- Carries two charging strips on the right flank of a robotic mower, which drives forward past a station's post to charge.
- Datum: the flank's outer face, midway between the strips; x forward, y up, z out.
- Strips: 0.8 mm thick, lying level at y 0, centred at x ±38 mm. Each is 28 mm wide, and 30.8 mm below its shoulders, which lie at z 17.8 mm (rear) and 24.8 mm (front). Tips at z 29 and 36 mm. They go in from behind and stand on the flank.
- Flank: two holes for 2.9 mm screws from inside at x ±17 mm, y 0; a 9 mm hole behind each strip.
- The post comes from the front, with up to 50 N when the mower is off line.
- Sun, rain, 21 V. 60,000 a year.

The strips must stand well out, stay apart in the wet and survive a clumsy approach. ASA insulates and keeps its surface in the sun.

Each strip gets its own hollow carrier, 36 × 13 mm, 20 mm tall at the rear and 27 mm at the front. The strip slides in from behind until its shoulders meet the carrier's 2.2 mm top. Once the holder is on the flank, the strip is trapped with no fastener of its own. A tongue on each carrier supports it 4 mm further out.

A shroud of 124 × 25 mm, 14 mm deep, surrounds both carriers. The bar between them takes the two screws from inside, so no heads show.

Two fins, 49 mm long, start 39 mm ahead of the shroud and rise steadily from 2.5 mm to 34 mm at x 52 mm, the front strip's leading edge, so that a post off its line meets a ramp and neither the end wall nor the front carrier. Fins that ended at the end wall, 13 mm high, wouldn't be enough: 6 mm behind it the front carrier's upright end stands 27 mm tall, its tongue 31 mm, and the post would strike it square with up to 50 N. The fins stop 2 mm under the strip's tip, and the strip's own bevelled corner leads the post on from there. Carriers, slits and screw holes all open to the back, so the mould needs no slides.

The model, in build123d:

```python
"""Contact holder."""

import math
from build123d import *

DRAFT = 1  # degrees
SMALL_PILOT = 2.3
HOLDER_L, HOLDER_H, HOLDER_DEPTH, HOLDER_WALL, HOLDER_SCREW_X = 124, 25, 14, 2.2, 17
CONTACTS = [(-38, 20), (38, 27)]
CONTACT_W = 28
CONTACT_T = 0.8


def slope(depth, angle=DRAFT):
    return abs(depth) * math.tan(math.radians(angle))


def rectangle(length, width, r, x=0, y=0):
    return [(x + a * length / 2, y + b * width / 2, r) for a, b in ((1, 1), (-1, 1), (-1, -1), (1, -1))]


def outline(corners, grow=0.0, z=0.0):
    """A polygon through corners (x, y, radius), counter-clockwise, with rounded corners, grown outward."""
    points, arcs = [Vector(c[0], c[1], z) for c in corners], []
    for k, p in enumerate(points):
        a, b = (p - points[k - 1]).normalized(), (points[(k + 1) % len(points)] - p).normalized()
        turn, out = math.atan2(a.cross(b).Z, a.dot(b)), Vector(a.Y + b.Y, -a.X - b.X)
        p += out * (grow / (1 + a.dot(b)))
        r = max(corners[k][2] + math.copysign(1, turn) * grow, 0.3) if corners[k][2] else 0
        reach = r * math.tan(abs(turn) / 2)
        arcs.append((p - a * reach, p - out.normalized() * math.copysign(r / math.cos(turn / 2) - r, turn), p + b * reach))
    edges = []
    for arc, following in zip(arcs, arcs[1:] + arcs[:1]):
        if (arc[0] - arc[2]).length > 1e-6:
            edges.append(Edge.make_three_point_arc(*arc))
        edges.append(Edge.make_line(arc[2], following[0]))
    return Wire(edges)


def stack(corners, *levels):
    """A drafted solid: the outline at each (height, growth)."""
    return Solid.make_loft([outline(corners, grow, z) for z, grow in levels], ruled=True)


def turned(*profile):
    """A solid of revolution about z, from (radius, height) points."""
    return Solid.revolve(Face(Wire.make_polygon([(r, 0, z) for r, z in profile])), 360, Axis.Z)


def pegs(places, d, root, tip, angle=0.6):
    """Bosses, or the pins that form holes: d across at the tip, and drafted wider toward the root."""
    peg = turned((0, root), (d / 2 + slope(tip - root, angle), root), (d / 2, tip), (0, tip))
    return [Pos(p[0], p[1]) * peg for p in places]


def rib(a, b, root, tip, thick=1.6, angle=0.6):
    """A drafted rib from a to b."""
    length, turn = math.dist(a[:2], b[:2]), math.degrees(math.atan2(b[1] - a[1], b[0] - a[0]))
    place = Pos((a[0] + b[0]) / 2, (a[1] + b[1]) / 2) * Rot(0, 0, turn)
    return place * stack(rectangle(length, thick, 0), (root, slope(tip - root, angle)), (tip, 0))


def across(profile, y0, y1):
    """A side profile of (x, z) points, drawn through from y0 to y1."""
    return Solid.extrude(Face(Wire.make_polygon([(x, y0, z) for x, z in profile])), (0, y1 - y0, 0))


CARRIER_L, CARRIER_H, TONGUE = 36, 13, 4

shroud, wall = rectangle(HOLDER_L, HOLDER_H, 10), HOLDER_WALL
screws = [(-HOLDER_SCREW_X, 0), (HOLDER_SCREW_X, 0)]
with BuildPart() as holder:
    add(stack(shroud, (0, 0.3), (HOLDER_DEPTH - 0.6, 0), (HOLDER_DEPTH, -0.5)))
    add(stack(shroud, (0, 2.2), (1, 2.1), (2, 0.1)))
    add(stack(shroud, (wall, -wall - 0.3), (HOLDER_DEPTH + 1, -wall + 0.1)), mode=Mode.SUBTRACT)
    fin_end, fin_top = CONTACTS[1][0] + CONTACT_W / 2, CONTACTS[1][1] + TONGUE + 3  # the front strip's leading edge, 2 mm under its tip
    for side in (1, -1):  # two fins ramp the station's post over the front carrier and its tongue
        fin = [(fin_end - 0.5, 0), (HOLDER_L / 2 + 39, 0), (HOLDER_L / 2 + 39, 2.5), (fin_end, fin_top)]
        add(across(fin, side * 6 - 2, side * 6 + 2) & rib((0, side * 6), (120, side * 6), 0, fin_top + 1, 1.5, 1))
    add(stack(rectangle(38, 11, 0, HOLDER_L / 2 + 18.5), (0, 0), (1.6, -0.1)))
    add(stack(rectangle(2 * CONTACTS[1][0] - CARRIER_L + 6, 7, 0), (1, 0.2), (HOLDER_DEPTH - 2, 0)))  # bar between the carriers
    for x, reach in CONTACTS:
        add(stack(rectangle(CARRIER_L, CARRIER_H, 6, x), (1, 0.4), (reach - 1.5, 0), (reach, -1.4)))
        add(stack(rectangle(CARRIER_L - 4, 5.6, 2, x), (reach - 1, 0.2), (reach + TONGUE, -0.1)))
    for x, reach in CONTACTS:
        add(stack(rectangle(CARRIER_L, CARRIER_H, 6, x), (-1, 0.4 - wall), (reach - wall, -wall)), mode=Mode.SUBTRACT)
        add(stack(rectangle(CONTACT_W, CONTACT_T, 0, x), (reach - wall - 1, 0.9), (reach + TONGUE - 2.4, 0.3), (reach + TONGUE - 2, -0.02), (reach + TONGUE + 1, -0.02)), mode=Mode.SUBTRACT)
    add(pegs(screws, SMALL_PILOT - 0.05, -1, HOLDER_DEPTH - 4), mode=Mode.SUBTRACT)
    add([stack(rectangle(length, 3.4, 1, x), (-1, 0.1), (HOLDER_DEPTH - 4, -0.1)) for x, length in ((-7, 12), (7, 12))], mode=Mode.SUBTRACT)  # coring

result = holder.part
```
